The inner arm of a wheel fork is a 5 mm plate that a side force of 2.1 kN at the tyre tries to bend out of its plane. Design the edging that stiffens one half of it; a mirrored piece edges the other half.

Datum: the floor under the wheel's centre, with x from the tyre's middle toward the arm, y along the wheel and z up. The outside of the edging follows (y, z) = (147.7, 718), (147.7, 582), (68, 460), (68, 240), (48, 218), (0, 218). The plate is cut to fit inside it. The plate's wheel-side face is at x = 82 above z = 400 and x = 64 below z = 350, sloping between. On this side the fork must stay within x = 105, where the wheel's bearing ends.

On half of the forks, two M5 screws at x = 95, z = 602 and 708 hold a sheet cover against the edging. Wet soil; 120 a year, four per robot.

A flat 5 mm plate, about 130 mm wide at the hub, has little stiffness across its thickness. Standing a 22 × 3 mm strip along each edge makes a shallow channel, and its second moment of area rises from about 1,350 to 14,600 mm⁴, eleven times as much.

The strip starts level with the plate's wheel-side face, so 17 mm stands out beyond the plate, and at the top it ends at x = 104, inside the limit. It is laser-cut from S235 and folded at four bends to follow the outline. Where the arm steps toward the hub, the strip's two edges are simply cut with the same step in the flat, so no extra bend is needed.

Two 6.4 mm holes take M5 clinch nuts for the cover, since 3 mm is too thin for a lasting thread.

The model, in CadQuery:

```python
"""Inner rim B."""

import cadquery as cq

SKIN = 1.5
FORK_X = 82
AXLE_X = 64
JOGGLE = (350, 400)
RIM_T = 3
RIM_W = 22
RIM_IN = SKIN + 0.8
CROWN_Z = 730
BAR_T = 12
ARM_TOP = CROWN_Z - BAR_T
SHROUD = [(-150, 740), (117, 740), (117, 802), (294, 802), (294, 572), (45, 200), (-56, 200), (-74, 226), (-74, 460), (-150, 582)]
FORK_FRONT = SHROUD[0][0] + RIM_IN
INNER_ARM = [(-FORK_FRONT, ARM_TOP), (-FORK_FRONT, 582), (68, 460), (68, 240), (48, 218)]  # half of its rim
NOSE_SCREWS = [(95, z) for z in (602, 708)]
CLINCH = {4: (5.4, 7.9, 2), 5: (6.4, 8.7, 2)}  # shank, body, height
OVER = 20  # overrun of the bent sheet, trimmed off by the outline


def inner_rim():
    # the bent sheet, as the wall of a prism whose skin follows the arm
    bottom = INNER_ARM[-1][1]
    skin = [
        (-FORK_FRONT, ARM_TOP + OVER),
        *INNER_ARM[1:],
        (-OVER, bottom),
        (-OVER, ARM_TOP + OVER),
    ]
    length = FORK_X + RIM_W + OVER
    sheet = cq.Workplane("YZ").polyline(skin).close().extrude(length)

    # inner bend radius RIM_T; only the second bend has the skin on its inside
    radii = (2 * RIM_T, RIM_T, 2 * RIM_T, 2 * RIM_T)
    for (y, z), r in zip(INNER_ARM[1:], radii):
        corner = cq.selectors.NearestToPointSelector((length / 2, y, z))
        sheet = sheet.edges("|X").edges(corner).fillet(r)
    sheet = sheet.faces("|X").shell(-RIM_T)

    # the joggled strip, seen from the front
    near = [(FORK_X, ARM_TOP), (FORK_X, JOGGLE[1]), (AXLE_X, JOGGLE[0]), (AXLE_X, bottom - OVER)]
    far = [(x + RIM_W, z) for x, z in reversed(near)]
    strip = (
        cq.Workplane("XZ", origin=(0, 0.2, 0))
        .polyline(near + far)
        .close()
        .extrude(-(OVER - FORK_FRONT))
    )

    holes = (
        cq.Workplane("XZ", origin=(0, 12 - FORK_FRONT, 0))
        .pushPoints(NOSE_SCREWS)
        .circle(CLINCH[5][0] / 2)
        .extrude(24)
    )
    return sheet.intersect(strip).cut(holes)


result = inner_rim()
```
